- Carries and turns one driven wheel of a robotic walker. Four a year.
- Datum: middle of the frame's side plate; z outward.
- Encoder disc: 6.02 mm bore, z = -58 to -49.5.
- Gearmotor: hollow shaft, 12 mm bore, 4 mm keyway, z = -47 to -6. It slides on from inside.
- Two bearings 15 x 35 x 11 mm, at z = -1 to 10 and 22 to 33. The axle must keep them apart.
- Spacer: z = 33 to 37.
- Wheel hub: 15 mm bore, 5 mm keyway, z = 37 to 62.5, drawn on by an M6 screw and washer.
- Loads: 620 N radial at z = 50; 300 N sideways at the tyre, 110 mm from the axis; 18 N·m peak torque.
- Dry, indoors.

The diameters step down from the bearings toward the inside, so the gearmotor and encoder slide on in turn. The bar is 42CrMo4, turned from both ends, with its bearing seats ground.

The bending moment peaks at the outer bearing: 620 × 22.5 + 300 × 110 = 47 N·m, or 142 MPa on 15 mm diameter. The inner end of the hub's keyway sees 39 N·m on about 260 mm³, or 150 MPa. Both are modest for this steel.

A 19 mm collar, 12 mm long, stands between the bearings and sets their distance. The seats are 0.01 mm over size for a light press. Where gearmotor and hub must slide, the shaft is 0.02 mm under size.

Torque passes through keys. At 18 N·m the 4 x 25 mm gear key sees 3,000 N on 1.5 × 21 mm, or 95 MPa. The axle ends at z = 62, which is 0.5 mm short of the hub's seat, so the end washer clamps the hub and not the axle.

The part in FreeCAD (millimetres):

```python
"""Axle. From the inside: encoder, gearmotor, two bearings (k5) at a collar, hub."""

import FreeCAD as App
import Part
from FreeCAD import Vector

AXLE_D, AXLE_END, AXLE_GEAR_D, AXLE_TIP_D, AXLE_TIP, COLLAR_D = 15, 62, 12, 6, -58, 19
AXLE_STEPS = (-47, -4)  # shoulders behind the encoder and the gearmotor's hollow shaft
SLIP = 0.02  # comes off the axle where the output shaft and the hub slide on
BEARING_W = 11
BEARING_Z = (-1, 22)
BEARING_GRIP = 0.01
GEAR_KEY, HUB_KEY = (4, 25, -27, 2.5), (5, 20, 50, 3)  # DIN 6885: width, length, middle, depth in the axle
SPACER_L = 4
PITCH = {2: 0.4, 3: 0.5, 4: 0.7, 5: 0.8, 6: 1, 8: 1.25}
HUB_START = BEARING_Z[1] + BEARING_W + SPACER_L


def drilled(d, depth):
    """A blind hole down from the origin, ending in the drill's point."""
    section = half_section((0, 0), (0, -depth - 0.3 * d), (d / 2, -depth), (d / 2, 0))
    return section.revolve(Vector(0, 0, 0), Vector(0, 0, 1), 360)


def tapped(d, depth):
    """A blind thread down from the origin, drilled three pitches deeper."""
    hole = drilled(d - PITCH[d], depth + 3 * PITCH[d])
    return hole.fuse(Part.makeCylinder(d / 2, depth, Vector(0, 0, -depth)))


def half_section(*points):
    """The outline (r, z) of a round piece."""
    corners = [Vector(r, 0, z) for r, z in points]
    return Part.Face(Part.makePolygon(corners + corners[:1]))


def axle_outline():
    tip, fit, seat, hub = AXLE_TIP_D / 2, (AXLE_GEAR_D - SLIP) / 2, (AXLE_D + BEARING_GRIP) / 2, (AXLE_D - SLIP) / 2
    first, second = AXLE_STEPS
    inner, outer = BEARING_Z[0] + BEARING_W, BEARING_Z[1]
    return [(tip - 0.5, AXLE_TIP), (tip, AXLE_TIP + 0.5), (tip, first), (fit - 0.5, first), (fit, first + 0.5), (fit, second), (seat - 0.5, second), (seat, second + 0.5),
            (seat, inner), (COLLAR_D / 2, inner), (COLLAR_D / 2, outer), (seat, outer), (seat, HUB_START - 2), (hub, HUB_START - 1), (hub, AXLE_END - 0.5), (hub - 0.5, AXLE_END)]


def key_floor(key, d):
    """The floor of a key's slot in a shaft of diameter d."""
    width, length, middle, depth = key
    x, r = d / 2 - depth, width / 2
    low, high = middle - length / 2, middle + length / 2
    a, b = Vector(x, -r, low + r), Vector(x, -r, high - r)
    c, e = Vector(x, r, high - r), Vector(x, r, low + r)
    return Part.Face(Part.Wire([
        Part.LineSegment(a, b).toShape(),
        Part.Arc(b, Vector(x, 0, high), c).toShape(),
        Part.LineSegment(c, e).toShape(),
        Part.Arc(e, Vector(x, 0, low), a).toShape(),
    ]))


section = half_section((0, AXLE_TIP), *axle_outline(), (0, AXLE_END))
axle = section.revolve(Vector(0, 0, 0), Vector(0, 0, 1), 360)
for key, d in ((GEAR_KEY, AXLE_GEAR_D), (HUB_KEY, AXLE_D)):
    axle = axle.cut(key_floor(key, d).extrude(Vector(key[0], 0, 0)))
axle = axle.cut(tapped(6, 13).translated(Vector(0, 0, AXLE_END)))

result = axle
Part.show(result)
```
